- Carries mop water in a robot; 85 ml or more. The station fills it until it spills over, so excess must leave under the robot.
- Datum: robot's centre on the floor, y to the rear, z up, mm.
- Chassis: screw bosses at (−40, 121) and (26, 128), top at z 31.4; a 7.6 mm hole at (−48, 142), z 22 to 24.4.
- Refill valve: snaps into a 7 mm hole at x 0, z 66, in the rear wall at y 163.5.
- Pump hose, 3.6 mm across: starts at (31, 147, 33.4), towards +x.
- A separate lid closes the top at z 74.
- Room: robot's skin at radius 166; fan, 31 mm radius about (0, 100); a gearbox sweeping 67 mm about (−85, 57); an air duct whose near side runs from (18, 126) to (32, 154), above z 43; a post about (−93.5, 129.5), its near side at x −88.
- 60,000 a year.

The space is a crescent between fan, gearbox and skin, so the tank takes that outline: a 163.5 mm radius at the rear and a stepped front. It is 44.5 mm high with 1.6 mm walls, 1.4 to 1.5 mm in the slanting one by the outlet, and holds about 100 ml.

It is an open cup in clear ABS, injection moulded, and the lid can be welded on watertight. Slides form the valve's hole and the outlet; all the rest draws upward.

The overflow is a pipe moulded into the floor. It rises to z 72.5, just under the lid, and runs down through the chassis hole to z 22. Its bore, 4.8 mm wide at the foot and 3.9 mm at the top, also lets air in and out, so the tank neither bulges while it is filled nor holds its water back from the pump.

The outlet's 1.4 mm bore lies 1.6 mm above the tank's floor, so less than 5 ml stays behind. The spigot passes under the air duct. It is 2.5 mm thick at the root and 2.3 mm at the tip, for a hose with a 2 mm bore, which it stretches by 0.3 to 0.5 mm; a spigot of 3.6 mm would be as thick as the hose is outside, and wouldn't go in. That leaves about 0.5 mm of wall round the outlet, so the spigot has a draft of only 0.52°, like the overflow pipe; the usual 1° would thin the wall at its tip to 0.4 mm. Two ears at z 31.4 take the screws outside the water space, and the wall is a little thicker above them.

The model, in CadQuery:

```python
"""Water tank."""

import math
import cadquery as cq

LEAST_DRAFT, FIT_DRAFT = 0.6, 0.52  # the tank's walls; the overflow pipe and the outlet's spigot
CLEAR = 3.3
PLATE = 2.4  # the chassis's floor, and the tank's ears
FLOOR_Z = 22
FLOOR_TOP = FLOOR_Z + PLATE
MOUNT_Z = FLOOR_TOP + 7  # top of the chassis's low bosses
WATER_Z, WATER_SCREWS, VALVE_Z, WATER_OUTLET = (29.5, 74), [(-40, 121), (26, 128)], 66, (31, 147, 33.4)
OVERFLOW_AT = (-48, 142)


def slot(a, b, width, start, end):
    middle = ((a[0] + b[0]) / 2, (a[1] + b[1]) / 2, start)
    angle = math.degrees(math.atan2(b[1] - a[1], b[0] - a[0]))
    return cq.Workplane("XY", origin=middle).slot2D(math.dist(a, b) + width, width, angle).extrude(end - start)


def disc(d, centre, start, end, draft=0):
    return cq.Workplane("XY", origin=(*centre, start)).circle(d / 2).extrude(end - start, taper=draft)


def water_block(inset, start, end):
    """The tank's plan at start, narrowing toward end."""
    plane = cq.Workplane("XY", origin=(0, 0, start))
    deep = plane.polyline([
        (inset - 86, 128 + inset),
        (-38 - inset / 2, 128 + inset),
        (-28 - inset / 2, 140 + inset),
        (inset - 86, 140 + inset),
    ]).close().extrude(end - start, taper=LEAST_DRAFT)
    wide = plane.polyline([
        (inset - 86, 134 + inset),
        (17 - inset / 2, 134 + inset),
        (37 - inset, 170),
        (inset - 86, 170),
    ]).close().extrude(end - start, taper=LEAST_DRAFT)
    return deep.union(wide).intersect(disc(2 * (163.5 - inset), (0, 0), start, end, LEAST_DRAFT))


def ears(start, end):
    return slot(WATER_SCREWS[0], (WATER_SCREWS[0][0] - 3, 130), 8.6, start, end).union(
        slot(WATER_SCREWS[1], (16, 138), 8.6, start, end)
    )


(low, high), wall = WATER_Z, 1.6
part = (
    water_block(0, high, low)
    .union(ears(MOUNT_Z, MOUNT_Z + PLATE))
    .union(ears(MOUNT_Z, high).intersect(water_block(-0.5, MOUNT_Z, high)))
)

# spigot for the pump's hose, which has a 2 mm bore
spigot = (
    cq.Workplane("YZ", origin=(WATER_OUTLET[0] - 9, 0, 0))
    .center(*WATER_OUTLET[1:])
    .circle(2.5 / 2)
    .extrude(9, taper=FIT_DRAFT)
)
part = part.union(spigot).cut(water_block(wall, high, low + wall))

# an overflow pipe vents the tank, and leads what is too much through the chassis and out under the robot
part = (
    part.union(disc(7.6, OVERFLOW_AT, low + 1, high - 1.5, FIT_DRAFT))
    .union(disc(7.2, OVERFLOW_AT, low + 1, FLOOR_Z, FIT_DRAFT))
    .cut(disc(4.8, OVERFLOW_AT, FLOOR_Z, high - 1.5, FIT_DRAFT))
)

outlet = (
    cq.Workplane("YZ", origin=(WATER_OUTLET[0] - 12, 0, 0))
    .center(*WATER_OUTLET[1:])
    .circle(1.4 / 2)
    .extrude(12)
)
screws = cq.Workplane("XY", origin=(0, 0, MOUNT_Z)).pushPoints(WATER_SCREWS).circle(CLEAR / 2).extrude(PLATE)
valve = cq.Workplane("XZ", origin=(0, 161, 0)).center(0, VALVE_Z).circle(7 / 2).extrude(-5)

result = part.cut(outlet).cut(screws).cut(valve)
```
